This arm joins a robot's drive wheel to the castor behind it, and rocks 3° each way. 100 a year.

From the wheel's axis, x rearward and z up:
- Axle: 25 pilot, four M6 on a 46 circle, at 45°.
- Pivot boss, 35 across: x 140.
- Reducer: x -244.3, z 32; 50 pilot, four M5 on a 70 circle; slides 6 along x.
- Belt lug, foot 8 x 24: x -311, z 32.
- Castor shelf: x 470 to 569, z -8 to 2.
- Wheel sensor: M4 at x 78, z ±14.
- Belt guard: M4, 125 and 190 from the axle toward the reducer, 12 either side.
- Rubber stops: undersides at z 112, x -130 and 480.

Latches fill x 105 to 446 above z 34; a web stands at x -328. Across: 14 free beside the rail. Tyre's middle, 62 from the rail: 700 N upward, 460 N thrust, both at the floor, z -108.

Everything bolts or welds to one plane, so this is a flat plate, laser cut from S235. Bores and threads are finished after welding.

Thickness comes from the wheel's two forces, which act 55 outboard of the plate. The thrust makes 460 x 55 = 25 N m, bending it the weak way, and the upward load makes 700 x 55 = 39 N m, twisting it. Between axle and boss it is 54 high. At 8 thick that gives 44 MPa of bending and 36 MPa of shear, equivalent to 77 MPa together; at 3 thick the bending alone would be over 300, and S235 would yield. Eight also gives the M6 screws enough thread.

Upright bending is mild. The wheel's 700 N over 140 makes 98 N m at the pivot, and the forward thrust, 108 below it, adds 50: 148 N m, about 57 MPa beside the boss hole.

The outline follows the neighbours. Behind the pivot the top drops to z 16, so that it still passes under the latches at 3°. Two horns rise to meet the rubber stops at that same angle. The reducer's pilot and screws sit in slots with 6 of travel, for belt tension.

The part in FreeCAD (millimetres):

```python
"""Rocker plate. Here z counts from the floor: the wheel's axis is at x 0, z 108."""

import math
import FreeCAD as App
import Part
from FreeCAD import Vector

SIDES = (-1, 1)
PLATE = 3
HEAVY = 8
LEAD = 0.5  # lead-in chamfers
EDGE_BREAK = 0.3  # on sheet that hands meet, and that is too large for the tumbler
SKIRT_Z = 78
DECK_Z = 238
UNDER_DECK = DECK_Z - PLATE
AXLE_Z = 108
CASTOR_HEIGHT = 100
REAR_CASTOR_X = 545
CASTOR_SHELF = (-75, 24, 24, 10)
PIVOT_X = 140
BOSS_D = 35
ROCK = 3
STOP_X = (-130, 480)
STOP = (20, 15)
BEARING_BORE = 25
AXLE_CIRCLE = 46
BELT_PITCH = 8
BELT_LENGTH = 760
PITCH_LINE = 0.686
PINION_TEETH = 22
PULLEY_TEETH = 44
PINION_R, PULLEY_R = (n * BELT_PITCH / math.tau - PITCH_LINE for n in (PINION_TEETH, PULLEY_TEETH))
BELT_RUN = BELT_LENGTH - (PINION_TEETH + PULLEY_TEETH) * BELT_PITCH / 2
CENTRES = (BELT_RUN + math.sqrt(BELT_RUN**2 - 8 * (PULLEY_R - PINION_R) ** 2)) / 4
MOTOR_Z = 140
MOTOR_X = -round(math.sqrt(CENTRES**2 - (MOTOR_Z - AXLE_Z) ** 2), 1)
SERVO_PILOT = 50
SERVO_CIRCLE = 70
TENSION = 6
TENSION_PLATE_R = 43
LUG_X = 67
BELT_WAY = Vector(-MOTOR_X, 0, AXLE_Z - MOTOR_Z).normalize()
SHELL_SCREW_X = (-125, -190)
SHELL_SCREW_Y = 12
PULSE_R = 78
PULSE_SCREW_PITCH = 28


def polar(r, degrees, x=0, y=0):
    return (x + r * math.cos(math.radians(degrees)), y + r * math.sin(math.radians(degrees)))


def ring(d, count, start=0, x=0, y=0):
    return [polar(d / 2, start + 360 * k / count, x, y) for k in range(count)]


def holes(points, d):
    """Cutters for round holes through the plate."""
    return [Part.makeCylinder(d / 2, 2 * HEAVY, Vector(x, -HEAVY, z), Vector(0, 1, 0)) for x, z in points]


def slot(x, z, length, d):
    """Cutter for a slot along x, with this length between the centres of its ends."""
    r, x1, x2 = d / 2, x - length / 2, x + length / 2
    a, b = Vector(x1, -HEAVY, z - r), Vector(x2, -HEAVY, z - r)
    c, e = Vector(x2, -HEAVY, z + r), Vector(x1, -HEAVY, z + r)
    wire = Part.Wire([
        Part.LineSegment(a, b).toShape(),
        Part.Arc(b, Vector(x2 + r, -HEAVY, z), c).toShape(),
        Part.LineSegment(c, e).toShape(),
        Part.Arc(e, Vector(x1 - r, -HEAVY, z), a).toShape(),
    ])
    return Part.Face(wire).extrude(Vector(0, 2 * HEAVY, 0))


def lead_in(part, *diameters):
    """Chamfers both mouths of the reamed holes with these diameters."""
    mouths = [e for e in part.Edges
              if len(e.Vertexes) == 1 and isinstance(e.Curve, Part.Circle) and round(2 * e.Curve.Radius, 2) in diameters]
    return part.makeChamfer(LEAD, mouths)


def break_edges(part, t, edge):
    """Breaks the cut edges on both faces of the sheet. Round holes stay sharp."""
    rims = [e for e in part.Edges if abs(abs(e.CenterOfMass.y) - t / 2) < 1e-3 and len(e.Vertexes) == 2]
    return part.makeChamfer(edge, rims)


AXLE_SCREWS = ring(AXLE_CIRCLE, 4, 45, 0, AXLE_Z)
SHELL_SCREWS = [(x * BELT_WAY.x - s * SHELL_SCREW_Y * BELT_WAY.z, AXLE_Z + x * BELT_WAY.z + s * SHELL_SCREW_Y * BELT_WAY.x) for x in SHELL_SCREW_X for s in SIDES]
REDUCER_SCREWS = ring(SERVO_CIRCLE, 4, 0, MOTOR_X, MOTOR_Z)
PULSE_SCREWS = [(PULSE_R, AXLE_Z + s * PULSE_SCREW_PITCH / 2) for s in SIDES]


def horn_z(x):
    """A horn meets its rubber stop when the rocker has turned through its range."""
    return round(UNDER_DECK - STOP[1] - (abs(x - PIVOT_X) + 6) * math.sin(math.radians(ROCK)), 1)


(front, rear), low, tail, top = STOP_X, SKIRT_Z + 4, REAR_CASTOR_X + CASTOR_SHELF[1] + 6, CASTOR_HEIGHT + 16
head, nose, waist, saddle, back = TENSION_PLATE_R + 1, MOTOR_X - LUG_X - 10, 124, 136, 150  # waist and saddle pass under the latches
side = [
    (nose, MOTOR_Z - 20), (MOTOR_X - head, MOTOR_Z - head), (MOTOR_X + head, MOTOR_Z - head), (front, low), (-60, low), (-25, AXLE_Z - 36), (25, AXLE_Z - 36), (60, low),
    (REAR_CASTOR_X - 60, low), (REAR_CASTOR_X - 35, CASTOR_HEIGHT), (tail, CASTOR_HEIGHT), (tail, top), (rear + 40, top), (rear + 16, waist + 16),
    (rear + 11, horn_z(rear)), (rear - 11, horn_z(rear)), (rear - 16, waist), (PIVOT_X + 70, waist), (PIVOT_X + 40, saddle), (PIVOT_X - 50, saddle), (PIVOT_X - 80, back),
    (front + 35, back), (front + 11, horn_z(front)), (front - 11, horn_z(front)), (front - 25, MOTOR_Z + head), (MOTOR_X - head, MOTOR_Z + head), (nose, MOTOR_Z + 20),
]
outline = Part.makePolygon([Vector(x, -HEAVY / 2, z) for x, z in side + side[:1]])
part = Part.Face(outline).extrude(Vector(0, HEAVY, 0))
part = part.makeFillet(6, [e for e in part.Edges if abs(e.CenterOfMass.y) < 1e-3])

# the reducer slides here to tension the belt
part = part.cut(slot(MOTOR_X, MOTOR_Z, TENSION, SERVO_PILOT + 0.3))
part = part.cut(slot(MOTOR_X, MOTOR_Z, SERVO_CIRCLE + TENSION, 5.8))
for x, z in REDUCER_SCREWS[1::2]:
    part = part.cut(slot(x, z, TENSION, 5.8))

part = part.cut(
    holes([(0, AXLE_Z)], BEARING_BORE)
    + holes([(PIVOT_X, AXLE_Z)], BOSS_D + 0.3)
    + holes(AXLE_SCREWS, 6)
    + holes(SHELL_SCREWS + PULSE_SCREWS, 4)
)
part = break_edges(part, HEAVY, EDGE_BREAK)
part = lead_in(part, BEARING_BORE)

result = part
Part.show(result)
```
